- Half of the top of a folding picnic table for cheese and wine. It meets the other half at a straight seam.
- Datum: the middle of the seam edge, on the underside.
- The seam edges butt and stop the legs from spreading, with 93 N of thrust.
- Two 11.5 mm wide bars carry the leaf, centred 92.75 mm to each side and reaching 86 mm out from the seam. From each, 3 mm wood screws stand up 6.5 mm, at 15 and 65 mm from the seam.
- Two more bars touch the underside at 56.75 mm to each side.
- One wine glass must hang at the outer edge, midway: stem 6 to 10 mm, foot 65 to 85 mm, 0.4 kg full. A knock must not free it.
- Serving area: at least 190 × 110 mm.
- Room: 225 mm along the seam, 132 mm out from it, 14 mm thick.
- Load 100 N; food, damp, six points of moisture swing.
- 20,000 a year.

This is a serving board first, so I make it of acacia strips glued edge to edge and finish it with food-safe oil. The grain runs along the seam, which puts the strong direction across the bars. Over the 113.5 mm between the inner pair, 100 N on a 40 mm strip gives about 4 MPa.

The board is 215 × 122.5 × 10 mm. Across the grain it can grow by nearly 2 mm, and the room beyond the outer edge allows for that. The pilots are 2.1 mm wide and 7 mm deep: enough for the 6.5 mm of screw, with 3 mm of wood left under the food.

For the glass I rout a keyhole. A 12 mm throat passes the thickest stem, and an 18 mm hole, centred 19 mm in from the edge, seats the bowl. The glass has to be lifted before it can slide out, but only by about 1 mm: a round bowl 80 mm across sinks 1.5 mm into the rounded hole and 0.5 mm into the throat. A knock can do that, so a throat straight out from the hole would miss the brief. I therefore set the throat 30 mm to one side, and it reaches the hole through a 12 mm slot along the grain. That leaves 10 mm of wood between the hole and the outer edge, across the straight way out. To come free, the glass must be lifted, slid 30 mm along the slot and only then drawn outward.

The wood outside the slot is a tongue with the grain along it. 100 N on its tip, 24 mm from the hole's middle, bends it there with about 16 MPa, a fraction of what acacia bears along the grain.

The outer corners have a 14 mm radius, and the outer edges and the hole's rim are rounded 2 mm. The seam edge only gets 0.5 mm chamfers, because its flat face is the stop.

The model, in CadQuery:

```python
"""Front leaf."""

import cadquery as cq

BAR_T = 11.5
EDGE_R, EDGE_BREAK = 2, 0.5  # open edges are rounded, those that meet another piece chamfered
LEAF_L, LEAF_W, LEAF_T, LEAF_CORNER = 215, 245 / 2, 10, 14
GLASS_D, GLASS_THROAT, GLASS_IN = 18, 12, 19  # keyhole for a wine glass stem of 6 to 10
GLASS_ASIDE = 30  # from the hole to the throat, so that wood blocks the straight way out
LEAF_SCREWS_Y = (15, 65)
PILOT_D, PILOT_DEPTH = 2.1, 7  # in the leaf
HANDLE_SPAN = 102
WASHER_T = 0.5
PITCH = BAR_T + WASHER_T
OUTER_SUPPORT_X = (HANDLE_SPAN + BAR_T) / 2 + 3 * PITCH
GLASS_Y = LEAF_W - GLASS_IN
SIDES = (-1, 1)


def screw_places(support_x):
    return [(side * support_x, y) for side in SIDES for y in LEAF_SCREWS_Y]


support_x = OUTER_SUPPORT_X

glass_hole = cq.Workplane("XY").center(0, GLASS_Y).circle(GLASS_D / 2).extrude(LEAF_T)

# the throat, the slot from it to the hole, and the bend between them, with chamfered edges
x, b = GLASS_THROAT / 2, EDGE_BREAK
section = [
    (x + b, 0), (x, b), (x, LEAF_T - b), (x + b, LEAF_T),
    (-x - b, LEAF_T), (-x, LEAF_T - b), (-x, b), (-x - b, 0),
]
throat = (
    cq.Workplane("XZ", origin=(GLASS_ASIDE, LEAF_W, 0))
    .polyline(section)
    .close()
    .extrude(GLASS_IN)
)
slot = (
    cq.Workplane("YZ", origin=(0, GLASS_Y, 0))
    .polyline(section)
    .close()
    .extrude(GLASS_ASIDE)
)
bend = (
    cq.Workplane("XZ", origin=(GLASS_ASIDE, GLASS_Y, 0))
    .polyline([(0, 0), *section[:4], (0, LEAF_T)])
    .close()
    .revolve(360, (0, 0, 0), (0, 1, 0))
)

pilots = (
    cq.Workplane("XY")
    .pushPoints(screw_places(support_x))
    .circle(PILOT_D / 2)
    .extrude(PILOT_DEPTH)
)

result = (
    cq.Workplane("XY")
    .box(LEAF_L, LEAF_W, LEAF_T, centered=(True, False, False))
    .edges("|Z and >Y").fillet(LEAF_CORNER)
    .cut(glass_hole)
    .edges("|X and <Y").chamfer(EDGE_BREAK)
    .faces("|Z").edges("not <Y").fillet(EDGE_R)
    .cut(throat)
    .cut(slot)
    .cut(bend)
    .cut(pilots)
)
```
